This part brings current from a module's circuit up to a busbar. Datum: busbar screw axis at the heat sink face; x across, y lengthwise, z up, in mm.

- Busbar face at z = 30, on a plastic pedestal; M5 screw, 3 Nm.
- Conductor to solder to: face at z = 4, x 0.5 to 7, y −12.5 to 2.5. Another joint occupies it from y = −3.5 upward.
- Live parts below reach z = 6.9.
- The cover comes down over the part after soldering. Its slot is 1.6 × 10.4, centred at x = −6.1.
- Soft gel fills up to z = 13.6, hard resin from there to 18.3.
- 167 A rms.
- Pull 100 N, push 200 N. The case yields 1 mm per 1,700 N at its softest; at most 30 N may reach the solder.

200,000 a year.

One strip of half-hard copper, 10 mm wide, does it all. It is rolled in two gauges: 0.9 mm from the sole up to z = 14, just inside the resin, and 1.2 mm above. It is stamped and bent in a progressive die at 1 mm inside radius, and nickel plated. The top stays straight until the cover is on, then folds over as the pad. Its 6.6 × 5.8 mm slot gives the M5 screw play.

The pull must end in the resin. A 2.5 mm hole at z = 15.8 fills with it, and that peg shears at 100 / 9.8 mm² = 10 MPa. Below, in the gel, a level arm 12.6 mm long at z = 9.8 flexes. I estimate 480 N/mm for 1.2 mm strip, so in 0.9 mm the arm has 480 × (0.9 / 1.2)³ = 203 N/mm and the solder's share is 100 × 203 / 1,903 = 11 N, to be tested.

The push sets the arm's thickness. It bears on the pedestal, the case sinks, and through a 1.2 mm arm the solder would get 200 × 480 / 2,180 = 44 N, 14 N over its limit. Through 0.9 mm it gets 200 × 203 / 1,903 = 21 N, to be tested too. The fold and the pad must stay 1.2 mm thick: the pull bends the fold with 100 × 6.1 = 610 N·mm, which takes a yield strength of 610 / (10 × 1.2² / 4) = 169 MPa. Half-hard copper has at least 180 MPa, but a 0.9 mm fold would take 301 MPa.

The free part of the conductor lies off to one side, so the arm is cranked and the 8 mm wide sole sits 8 mm toward −y, 0.5 mm short of the other joint. The crank narrows to about 6 mm²: 28 A/mm², cooled from both ends.

CAD program (FreeCAD, mm):

```python
"""Plus terminal."""

import math

import FreeCAD as App
import Part
from FreeCAD import Vector

WIDTH = 20
HEIGHT = 30
AC_Y, PITCH = 25, 20
PLUS_Y = AC_Y - PITCH
STRIP_T, BEND_R, LEG_X = 1.2, 1, -6.1
THIN_T, THIN_TOP = 0.9, 14  # the thin gauge spares the solder; it ends in the resin, below the anchor hole
PAD_W, PAD_TIP, PAD_CUT, PAD_HOLE = 10, 6.7, (2, 1.3), (6.6, 5.8)
SOLE_W = 8
SOLE_TIP = 0.7
PLUS_SOLE_Y = -3
RISER_X, ARM_Z, ANCHOR_D, ANCHOR_Z = 6.5, 9.8, 2.5, 15.8
CRANK_FAR, CRANK_NEAR, CRANK_R = (4, -1.2), (-3.6, 1.6), 1
BASE_T = 3
CERAMIC_T = 0.38
FOIL_T = 0.3
CERAMIC_Z = BASE_T + FOIL_T  # the solder between the layers has no thickness
LAND_Z = CERAMIC_Z + CERAMIC_T
SPACER_Z = LAND_Z + FOIL_T


def rounded_face(corners):
    """The face within a closed outline, given as (point, corner radius); radius 0 keeps a corner sharp."""
    starts, ends, arcs = [], [], []
    for i, (point, radius) in enumerate(corners):
        if not radius:
            starts.append(point)
            ends.append(point)
            arcs.append(None)
            continue
        back = (corners[i - 1][0] - point).normalize()
        ahead = (corners[(i + 1) % len(corners)][0] - point).normalize()
        half = back.getAngle(ahead) / 2
        start = point + back * (radius / math.tan(half))
        end = point + ahead * (radius / math.tan(half))
        middle = point + (back + ahead).normalize() * (radius / math.sin(half) - radius)
        starts.append(start)
        ends.append(end)
        arcs.append(Part.Arc(start, middle, end).toShape())
    edges = []
    for i, arc in enumerate(arcs):
        if arc:
            edges.append(arc)
        edges.append(Part.LineSegment(ends[i], starts[(i + 1) % len(starts)]).toShape())
    return Part.Face(Part.Wire(edges))


def bent_section(line, thickness):
    """The section of a strip that is bent along a middle line."""
    points = [Vector(x, 0, z) for x, z in line]
    runs = [(b - a).normalize() for a, b in zip(points, points[1:])]
    left, right = [], []
    for point, before, after in zip(points, runs[:1] + runs, runs + runs[-1:]):
        n1 = Vector(-before.z, 0, before.x)
        n2 = Vector(-after.z, 0, after.x)
        side = (n1 + n2) * (thickness / 2 / (1 + n1.dot(n2)))
        turn = n1.dot(after)
        if abs(turn) < 1e-9:
            left_r, right_r = 0, 0
        elif turn > 0:
            left_r, right_r = BEND_R, BEND_R + thickness
        else:
            left_r, right_r = BEND_R + thickness, BEND_R
        left.append((point + side, left_r))
        right.append((point - side, right_r))
    return rounded_face(left + right[::-1])


def crank(shift):
    """The corners of a terminal's arm, as (x, y): along its far edge to the leg, and back along its near edge."""
    return ([(CRANK_FAR[0], shift + SOLE_W / 2), (CRANK_FAR[1], PAD_W / 2)],
            [(CRANK_NEAR[0], -PAD_W / 2), (CRANK_NEAR[1], shift - SOLE_W / 2)])


shift = PLUS_SOLE_Y - PLUS_Y

low, high = SPACER_Z + THIN_T / 2, HEIGHT - STRIP_T / 2
(far, near), (cut_x, cut_y) = crank(shift), PAD_CUT
# The thin gauge's middle line is moved across, so that the leg's inner face stays flat
riser_x, leg_x = [x + (STRIP_T - THIN_T) / 2 for x in (RISER_X, LEG_X)]
thin_line = [(SOLE_TIP, low), (riser_x, low), (riser_x, ARM_Z), (leg_x, ARM_Z), (leg_x, THIN_TOP)]
thick_line = [(LEG_X, THIN_TOP), (LEG_X, high), (PAD_TIP, high)]

# The widths of arm, sole and leg, cut to the bent section
outline = [(WIDTH, shift + SOLE_W / 2), *far, (-WIDTH, PAD_W / 2), (-WIDTH, -PAD_W / 2), *near,
           (WIDTH, shift - SOLE_W / 2)]
arm = rounded_face([(Vector(x, y, ARM_Z - STRIP_T), CRANK_R if LEG_X <= x <= RISER_X else 0)
                    for x, y in outline]).extrude(Vector(0, 0, 2 * STRIP_T))
sole = Part.makeBox(WIDTH, SOLE_W, HEIGHT,
                    Vector(-WIDTH / 2, shift - SOLE_W / 2, ARM_Z - STRIP_T - HEIGHT))
leg = Part.makeBox(WIDTH, PAD_W, HEIGHT, Vector(-WIDTH / 2, -PAD_W / 2, ARM_Z + STRIP_T))
widths = arm.multiFuse([sole, leg]).removeSplitter()

gauges = []
for line, thickness in ((thin_line, THIN_T), (thick_line, STRIP_T)):
    section = bent_section(line, thickness)
    section.translate(Vector(0, -PITCH, 0))
    gauges.append(section.extrude(Vector(0, 2 * PITCH, 0)))
strip = widths.common(gauges[0].fuse(gauges[1]))

anchor = Part.makeCylinder(ANCHOR_D / 2, 2 * STRIP_T, Vector(LEG_X - STRIP_T, 0, ANCHOR_Z), Vector(1, 0, 0))

pad_z = HEIGHT - STRIP_T
corner = Part.Face(Part.makePolygon([
    Vector(PAD_TIP, PAD_W / 2 - cut_y, pad_z),
    Vector(PAD_TIP, PAD_W / 2, pad_z),
    Vector(PAD_TIP - cut_x, PAD_W / 2, pad_z),
    Vector(PAD_TIP, PAD_W / 2 - cut_y, pad_z),
])).extrude(Vector(0, 0, STRIP_T))
other_corner = corner.mirror(Vector(0, 0, 0), Vector(0, 1, 0))

slot_x, slot_r = PAD_HOLE[0] / 2, PAD_HOLE[1] / 2
flat_x = slot_x - slot_r
a, b = Vector(-flat_x, -slot_r, pad_z), Vector(flat_x, -slot_r, pad_z)
c, d = Vector(flat_x, slot_r, pad_z), Vector(-flat_x, slot_r, pad_z)
slot = Part.Face(Part.Wire([
    Part.LineSegment(a, b).toShape(),
    Part.Arc(b, Vector(slot_x, 0, pad_z), c).toShape(),
    Part.LineSegment(c, d).toShape(),
    Part.Arc(d, Vector(-slot_x, 0, pad_z), a).toShape(),
])).extrude(Vector(0, 0, STRIP_T))

for tool in (anchor, corner, other_corner, slot):
    strip = strip.cut(tool)

result = strip.removeSplitter()
Part.show(result)
```
